The tool shaft of a small robot is turned by a belt, through a nut that slides on its splines. Design the wheel on that nut. Heights are from the nut's top end.

- Nut: 36 mm across, with six M3 threads, 8 deep, on a 26 mm circle. A 16 mm shaft passes through and slides.
- A fixed flange, 64 mm across, has its top at -6.
- A second nut, 36 mm across, turns at its own speed from +14 up.
- Belt: 3 mm pitch, round teeth, 15 mm wide, centred at +3.1. It goes on from above. The driver has 18 teeth and flanges; it must turn 3⅓ times per shaft turn.
- Torque 4.6 N m both ways, without play.
- One per robot, 100 a year.

The ratio fixes 18 x 10/3 = 60 teeth, a pitch diameter of 57.3 mm. At 4.6 N m the belt pulls 161 N.

Cutting teeth for 100 wheels a year makes no sense when toothed bar is sold with the belt's own groove form, which fits without play. I saw 17 mm lengths of 6061 bar and bore them while they are held on their teeth, so that the teeth run true.

A 36 mm recess, 5 mm deep, drops over the nut's end and centres the wheel. It also brings the teeth down to the belt's height. The wheel then spans -5 to +12: 1 mm above the fixed flange and 2 mm under the second nut. So the six M3 heads are sunk 3.5 mm.

There are no flanges, since the driver's guide the belt and these would block it from above. The 17 mm bore clears the shaft.

The model, in build123d:

```python
"""Spline pulley. z = 0 is its underside, 5 mm below the nut's top end."""

import math
from build123d import *

CLEAR = {3: 3.4, 4: 4.5, 5: 5.5, 6: 6.6, 8: 9}
SINK = {3: (6.5, 3.5), 4: (8, 4.5), 5: (10, 5.5), 6: (11, 7)}
LEAD_IN = 0.5


def circle_of(diameter, count, start=0):
    turns = [math.radians(start + 360 * k / count) for k in range(count)]
    return [(diameter / 2 * math.cos(t), diameter / 2 * math.sin(t)) for t in turns]


NUT_END_D = 36
NUT_PULLEY_SCREWS = circle_of(26, 6)
SPLINE_PULLEY_W = 17
SPLINE_PULLEY_RECESS = 5
PULLEY_BORE = 17
COARSE = dict(pitch=3, land=0.381, back=0.889, tooth=[(0.324, 1.059), (0.722, 0.707), (1.02, 0)], height=1.14, edge=0.225)
SPLINE_TEETH = 60


def pitch_radius(form, teeth):
    return form["pitch"] * teeth / (2 * math.pi)


def tip_radius(form, teeth):
    return pitch_radius(form, teeth) - form["land"]


DOWN = (Align.CENTER, Align.CENTER, Align.MAX)
FLIP = Rot(180, 0, 0)


def section(*points):
    """Half the section of a round piece, as (diameter, z)."""
    with BuildSketch(Plane.XZ) as half:
        Polygon(*[(d / 2, z) for d, z in points], align=None)
    return half.sketch


def on_top(places, z):
    return Locations(*[Pos(x, y, z) for x, y in places])


def drilled(diameter, depth):
    Cylinder(diameter / 2, depth, align=DOWN, mode=Mode.SUBTRACT)


def counterbored(size, through, sunk=None):
    drilled(CLEAR[size], through)
    drilled(SINK[size][0], sunk or SINK[size][1])


def pulley_outline(form, teeth):
    """Each groove has the form of the belt's round tooth, which fills it without play, and rounded edges; one lies on the x axis."""
    tip, pitch, edge, ((half, depth), (mouth, _)) = tip_radius(form, teeth), form["pitch"], form["edge"], form["tooth"][-2:]
    slope = math.atan2(depth, mouth - half)
    run = edge * math.tan(slope / 2)
    land, flank = mouth + run, (mouth - run * math.cos(slope), run * math.sin(slope))

    def at(along, down=0):
        turn = 2 * math.pi * along / (pitch * teeth)
        return (tip - down) * math.cos(turn), (tip - down) * math.sin(turn)

    with BuildLine() as groove:
        for side in (-1, 1):
            RadiusArc(at(side * land), at(side * flank[0], flank[1]), side * edge)
            Line(at(side * flank[0], flank[1]), at(side * half, depth))
        ThreePointArc(at(-half, depth), at(0, form["height"]), at(half, depth))
        ThreePointArc(at(land), at(pitch / 2), at(pitch - land))
    with BuildSketch() as outline:
        make_face([Rot(0, 0, 360 * k / teeth) * line for k in range(teeth) for line in groove.edges()])
    return outline.sketch


def recess(diameter, depth):
    """A pilot's seat with its lead-in, sunk into the face at z = 0."""
    with BuildPart() as room:
        revolve(section((0, 0), (0, -depth), (diameter, -depth), (diameter, -LEAD_IN), (diameter + 2 * LEAD_IN, 0)), Axis.Z)
    return room.part


with BuildPart() as pulley:
    extrude(pulley_outline(COARSE, SPLINE_TEETH), SPLINE_PULLEY_W)
    Hole(PULLEY_BORE / 2)
    add(FLIP * recess(NUT_END_D, SPLINE_PULLEY_RECESS), mode=Mode.SUBTRACT)
    with on_top(NUT_PULLEY_SCREWS, SPLINE_PULLEY_W):
        counterbored(3, SPLINE_PULLEY_W)

result = pulley.part
```
